The eyes of a toy robot glow behind a clear visor. The visor must look flush, survive a 67 N thumb push and be impossible to pull out. It is used indoors.

Datum: middle of the head, x left, y rearward, z up, in mm. Depths are measured inward from the face.

- Face: half-width 41.7, top 29.5, bottom −24, superellipse exponents 2.15 above and 2.7 below; depth 36.8 forward at the middle, exponent 3.05.
- Opening in the trim, half outline (x,z), a smooth curve: (0,6.3), (6,7.6), (14,9.2), (21,8.1), (26.1,5.2), (28.7,0.4), (26.1,−3.8), (20.5,−7), (13.8,−8.4), (7.8,−6.9), (3.7,−3.9), (0,−2.3). It widens rearward by 0.7° a side from y −40.
- Trim underside: depth 0.95.
- Trim front: 0.25 proud of the face; a bead round the opening, about 1 wide, stands 0.8 proud.
- Opening in the head shell behind the trim: 1.0 larger all round.
- Eye mask behind: front at depth 2.1.

200,000 are needed a year.

A visor that goes in from behind can't be pulled out from the front, so the lens has a flange 0.9 mm wide that lies behind the trim. The flange fills depths 1.0 to 2.05, which leaves 0.05 mm to the trim and as much to the mask. It is trapped without glue, which could haze a clear part.

The middle fills the trim's opening with 0.1 mm of play all round and stands 0.2 mm proud of the face. That makes it 2.25 mm thick. It lies only 0.05 mm below the trim's front, so the two look flush; the bead between them stands 0.6 mm above the lens. Front and back follow the head's curve, so the thickness stays even and the view isn't distorted much. Under a thumb the lens soon rests on the mask and doesn't have to carry 67 N as a free plate.

Polycarbonate is clear and tougher than acrylic under a child's knocks. It is injection moulded, and the sides follow the opening's 0.7° taper, which also lets it leave the tool.

The part in build123d (millimetres):

```python
"""Visor lens. Its flange lies behind the trim."""

import math
from collections import namedtuple
from functools import cache
from build123d import *

Y = Vector(0, 1, 0)
DRAFT = 0.7
WALL = 2.0  # head and torso shells
RECESS = 1.0  # depth of the beds for trim and cover
PLAY = 0.1
Form = namedtuple("Form", "half mid top bottom full_top full_bottom apex depth full side")
FACE = Form(41.7, 0, 29.5, -24, 2.15, 2.7, 0, 36.8, 3.05, -1)
LENS = ((0, 6.3), (6, 7.6), (14, 9.2), (21, 8.1), (26.1, 5.2), (28.7, 0.4), (26.1, -3.8), (20.5, -7), (13.8, -8.4), (7.8, -6.9), (3.7, -3.9), (0, -2.3))
LENS_FLANGE = 0.9
CUT = Mode.SUBTRACT


def lean(length, degrees=DRAFT):
    return length * math.tan(math.radians(degrees))


def both_sides(half):
    """The whole outline from its +u half."""
    return (*half, *((-c[0], *c[1:]) for c in reversed(half) if c[0]))


def flowing(half, start, end, grow=0.0, draft=DRAFT):
    """A prism along y whose outline is a spline through a half outline that runs clockwise from the top."""
    points = [Vector(x, 0, z) for x, z in both_sides(half)]
    steps = [(b - a).length for a, b in zip(points, points[1:] + points[:1])]
    normals = [((p - points[k - 1]).normalized() + (points[(k + 1) % len(points)] - p).normalized()).cross(Y).normalized() for k, p in enumerate(points)]
    knots = [sum(steps[:k]) for k in range(len(points) + 1)]
    ends = ((start, grow), (end, grow + lean(abs(end - start), draft)))
    return Solid.make_loft([Wire([Edge.make_spline([p + n * g + Y * y for p, n in zip(points, normals)], periodic=True, parameters=knots)]) for y, g in ends], ruled=True)


def rim(form, inset, y, size=1.0):
    """A shell's outline at y, drawn in by inset and scaled about its apex."""
    points, count = [], 36
    for k in range(count):
        c, s = math.cos(a := math.tau * (k - 7) / count), math.sin(a)
        n, high = (form.full_top, form.top - form.mid) if s > 0 else (form.full_bottom, form.mid - form.bottom)
        n += inset * (n - 2) / 20
        r = (abs(c) ** n + abs(s) ** n) ** (-1 / n)
        points.append(Vector((form.half - inset) * r * c * size, y, form.apex + (form.mid + (high - inset) * r * s - form.apex) * size))
    return Wire([Edge.make_spline(points, periodic=True, parameters=list(range(count + 1)))])


@cache
def dome(form, inset=0.0):
    """The body of a half shell, drawn in by inset, lofted from a little past the seam to its apex."""
    depth, n = form.depth - inset, form.full + inset * (form.full - 2) / 20
    taper = lean(1, 1) / (form.apex - form.bottom)
    rows = [(-0.125 * depth, 1)]
    for k in range(13):
        c, s = math.cos(a := math.radians(7.2 * k)), math.sin(a)
        r = (c**n + s**n) ** (-1 / n)
        rows.append((depth * r * s, r * c))
    return Solid.make_loft([rim(form, inset, form.side * y, size * (1 - taper * y)) for y, size in rows])


with BuildPart() as part:
    add(flowing(LENS, -40, -15, -PLAY) & dome(FACE, -0.2))
    add(flowing(LENS, -40, -15, LENS_FLANGE) & dome(FACE, RECESS))
    add(dome(FACE, WALL + 0.05), mode=CUT)

result = part.part
```
